- Covers the left chassis wall of a bench instrument, below and behind its lifting door.
- Datum: the instrument's middle, the chassis front face and the bench; (back, up) in mm.
- Wall: 2 mm steel, outer face 300 from the middle. Its 5.5 holes for 4.2 screws from inside: (58, 140), (428, 140), (428, 560), (268, 560).
- Front cover: its rear edge runs from (-7, 64) to (30, 285).
- Door: seam level at 285 up, back to 163, then rising at 9 degrees from upright, with a radius of 22 at the corner. Leave 1 to the seam.
- Top cover: offers a flat face 313 from the middle, above 612 up. Its edge falls from (248, 650) to (478, 622).
- The instrument ends 324 from the middle, 478 back, and 64 up at this cover's foot.
- No visible screws. Wiped with 70% ethanol.
- 300 a year; hardened tools are too dear.

A panel about 480 mm long and 580 mm high, at 300 a year, can't carry a hardened mould. Cast polyurethane needs none, and paint finishes it for daily wiping.

The panel has a 5 mm wall with its inner face 313 mm from the middle. There it lies flat on the top cover. The face is dished: along its front, top and rear edges a rim rises from 318 to 324 mm.

At the foot the panel rolls under with a 45 mm radius and runs in to 1 mm from the chassis wall, which closes the gap from below.

Four 12 mm bosses, 13 mm long, bridge the space to the wall. Thread-forming screws enter their 3.4 mm holes from inside. The holes end 4 mm short of the outer face, so it stays unbroken. The wall's larger holes let the cover shift 0.65 mm each way before the screws are tightened, to even out the seams.

Bosses and foot all run sideways, so the part leaves its mould in one straight pull.

CAD program (build123d, mm):

```python
"""Left cover. x = 0 is the instrument's middle, with left negative; y runs back from 208 behind the chassis front face; z runs up from the bench."""

from functools import cache
from math import radians, sin, tan
from build123d import *

HALF = 324
REAR = 270
SEAM = 285
GAP = 1
FRONT_Y, FRONT_LEAN, SIDE_Y, SIDE_LEAN = -236, 11.5, -178, 9.5
CROWN = [(699, 32), (40, 683, 1500), (REAR, 641, 28)]
SHOULDER = [(659, 22), (40, 650, 1500), (REAR, 622, 28)]
PANEL_IN = 313
PANEL_OUT = 318
PANEL_ROLL = 45
PANEL_FOOT = 64
DOOR_ZONE = [(-320, SEAM), (-45, SEAM, 22), (24, 720), (-320, 720)]
T = 2
INNER = 298
Z = Vector(0, 0, 1)
CUT = Mode.SUBTRACT
SIDE_HOLES = [(-150, 140), (220, 140), (220, 560), (60, 560)]


def path(points, radii, close=False):
    """Straight runs with a bend of the given radius at each corner."""
    edges, ends = [], []
    for k, (p, r) in enumerate(zip(points, radii)):
        a, b = (points[k - 1] - p).normalized(), (points[(k + 1) % len(points)] - p).normalized()
        if r <= 0 or not close and k in (0, len(points) - 1):
            ends.append((p, p))
            continue
        half = radians(a.get_angle(b)) / 2
        ends.append((p + a * (r / tan(half)), p + b * (r / tan(half))))
        edges.append(Edge.make_three_point_arc(ends[-1][0], p + (a + b).normalized() * (r / sin(half) - r), ends[-1][1]))
    runs = zip(ends, ends[1:] + ends[:1] * close)
    return Wire(edges + [Edge.make_line(a[1], b[0]) for a, b in runs if (a[1] - b[0]).length > 1e-6])


def outline(corners, inset=0):
    """A face from corners (u, v) or (u, v, radius), drawn in by inset."""
    if sum(a[0] * b[1] - a[1] * b[0] for a, b in zip(corners, corners[1:] + corners[:1])) < 0:
        corners = corners[::-1]
    given, points, radii = [Vector(c[0], c[1]) for c in corners], [], []
    for k, (p, c) in enumerate(zip(given, corners)):
        a, b = (p - given[k - 1]).normalized(), (given[(k + 1) % len(given)] - p).normalized()
        points.append(p + Z.cross(a + b) * (inset / (1 + a.dot(b))))
        radii.append(c[2] - inset * (1 if a.cross(b).Z > 0 else -1) if c[2:] else 0)
    return Face(path(points, radii, close=True))


def prism(corners, start, end, plane=Plane.XY, mode=Mode.ADD, inset=0, taper=0):
    face = plane.offset(start).location * outline(corners, inset)
    extrude(face, abs(end - start), plane.z_dir * (1 if end > start else -1), taper=taper, mode=mode)


def rods(places, d, start, end, plane=Plane.XY, mode=Mode.ADD):
    add([Solid.make_cylinder(d / 2, abs(end - start), Plane(plane.from_local_coords((u, v, min(start, end))), z_dir=plane.z_dir)) for u, v in places], mode=mode)


def holes(places, d, start, end, plane=Plane.XY):
    rods(places, d, start, end, plane, CUT)


def front_y(z, share=0):
    """The front (share 0), the edge of the side covers (1), or between them."""
    return (1 - share) * (FRONT_Y + (z - SEAM) * tan(radians(FRONT_LEAN))) + share * (SIDE_Y + (z - SEAM) * tan(radians(SIDE_LEAN)))


def flank(share, foot=PANEL_FOOT):
    top = [tuple(a + share * (b - a) for a, b in zip(c, s)) for c, s in zip(CROWN, SHOULDER)]
    return [(front_y(foot, share), foot), (front_y(top[0][0], share), *top[0]), *top[1:], (REAR, foot, 36)]


@cache
def side_panel():
    """The dished blue panel, rolled under at its foot; the door seam parts it."""
    def roll(x, foot, r, mode):
        prism([(250, 700), (250, foot), (x, foot, r), (x, 700)], -300, 300, Plane.XZ, mode)

    with BuildPart() as under:
        prism(flank(1, 0), INNER, HALF + 1, Plane.YZ, inset=15)
        roll(PANEL_OUT, PANEL_FOOT + 2, PANEL_ROLL, CUT)
    with BuildPart() as p:
        prism(flank(1), INNER + T + 1, HALF, Plane.YZ, inset=0.3)
        roll(HALF + 0.5, PANEL_FOOT - 1, PANEL_ROLL + 8, Mode.INTERSECT)
        loft([Plane.YZ.offset(x).location * outline(flank(1, 0), inset) for x, inset in ((PANEL_OUT, 15), (HALF + 0.5, 1.5))], mode=CUT)
        add(under.part, mode=CUT)
        roll(PANEL_IN, PANEL_FOOT + 7, PANEL_ROLL - 5, CUT)
    return p.part


side = -1

with BuildPart() as p:
    add(side_panel())
    prism(DOOR_ZONE, 0, HALF + 1, Plane.YZ, CUT, inset=-GAP)
    rods(SIDE_HOLES, 12, INNER + T, PANEL_IN + 1, Plane.YZ)
    holes(SIDE_HOLES, 3.4, INNER, PANEL_IN + 1, Plane.YZ)

result = p.part if side > 0 else p.part.mirror(Plane.YZ)
```
